Under the deck of an underwater crawler, the space from 40 to 120 mm below it is free for added lift, beneath another block 40 mm thick; positions are x/y from the deck's centre, in mm. Two housings of 89 mm diameter hang through this space at 18/±131 and a motor tube of 44 mm at -45/0, while M4 rods come down at 45/±45. A carriage moves up and down round it, with an opening that reaches to x ±73, and drive tubes pass beyond y ±186. A key must reach screws above at -12/±28, and a cable with a 15 mm plug must pass at -45/69. This cable leaves the foot of the motor tube sideways, 152 mm below the deck, through a fixed fitting 16 mm across that reaches to y 36; the foam is put on from below, past it. The depth is 30 m in sea water, and 10 pieces are needed a year.

The free height of 80 mm is filled by two equal layers of 40 mm sheet, milled to one outline. Rigid closed-cell PVC foam of 80 kg/m³ bears 14 bar, against 3 bar at depth.

The block is 142 mm wide, which leaves 2 mm to the carriage on each side, and 336 mm long, which stays 18 mm short of the drive tubes. It is cut back 2 mm clear of both housings. The slot for the motor tube is open to one side. The tube's cable fitting reaches to y 36 and this slot only to y 24, so with this slot alone the foam would strike the fitting by 12 mm. A second slot, 18 mm wide, therefore runs from the first to the cable's place at -45/69. It passes the fitting with 1 mm on each side, and the cable with its plug; over a plain hole for the cable, it costs less than 0.3 N of lift a layer. The block above goes on past the same fitting, and its designer is asked for the same 18 mm slot.

The rods pass through 4.5 mm holes. Two 16 mm holes let the key through, so the foam can stay on while the screws above are set. Each layer displaces about 1.2 litres and lifts 1.2 x 0.945 x 9.81 = 11 N.

The part in CadQuery (millimetres):

```python
"""Deck float."""

import cadquery as cq

SIDES = (-1, 1)
CLEARANCE = {3: 3.4, 4: 4.5, 5: 5.5, 6: 6.6, 8: 9}
TRACK_GAP = 40
FOAM_T = TRACK_GAP
DRIVE_D = 44
KEY_HOLE_D = 16
DECK_FOAM_OUTLINE = [(71, 110), (18, 131), (-25, 168), (-71, 168)]  # its far half
DECK_FOAM_R = 3
FOAM_GAP = 2
DECK_FOAM_ROD = (45, 45)
LIFT_MOTOR_X = -45
LIFT_LEAD_Y = 69
LEAD_SLOT_W = 18  # the cable's fitting is 16 across, its plug 15
LIFT_IDLER = (-12, 28)
CUP_SPOT = (18, 131)
CUP_D = 89

IDLER_SPOTS = [(LIFT_IDLER[0], s * LIFT_IDLER[1]) for s in SIDES]
CUP_SPOTS = [(CUP_SPOT[0], s * CUP_SPOT[1]) for s in SIDES]
DECK_FOAM_RODS = [(DECK_FOAM_ROD[0], s * DECK_FOAM_ROD[1]) for s in SIDES]
outline = DECK_FOAM_OUTLINE + [(x, -y) for x, y in reversed(DECK_FOAM_OUTLINE)]

block = (
    cq.Workplane("XY")
    .polyline(outline)
    .close()
    .extrude(FOAM_T)
    # the corners at the cups stay sharp
    .edges("|Z")
    .filter(lambda e: abs(e.Center().x - CUP_SPOT[0]) > 1)
    .fillet(DECK_FOAM_R)
)

result = (
    block.faces(">Z")
    .workplane(origin=(0, 0, 0))
    .pushPoints(CUP_SPOTS)
    .circle(CUP_D / 2 + FOAM_GAP)
    .cutThruAll()
    .pushPoints([(LIFT_MOTOR_X - DRIVE_D / 2, 0)])
    .slot2D(2 * DRIVE_D + 2 * FOAM_GAP, DRIVE_D + 2 * FOAM_GAP)
    .cutThruAll()
    .pushPoints([(LIFT_MOTOR_X, LIFT_LEAD_Y / 2)])
    .slot2D(LIFT_LEAD_Y + LEAD_SLOT_W, LEAD_SLOT_W, 90)  # the foam goes on past the motor's cable fitting
    .cutThruAll()
    .pushPoints(DECK_FOAM_RODS)
    .hole(CLEARANCE[4])
    .pushPoints(IDLER_SPOTS)
    .hole(KEY_HOLE_D)
)
```
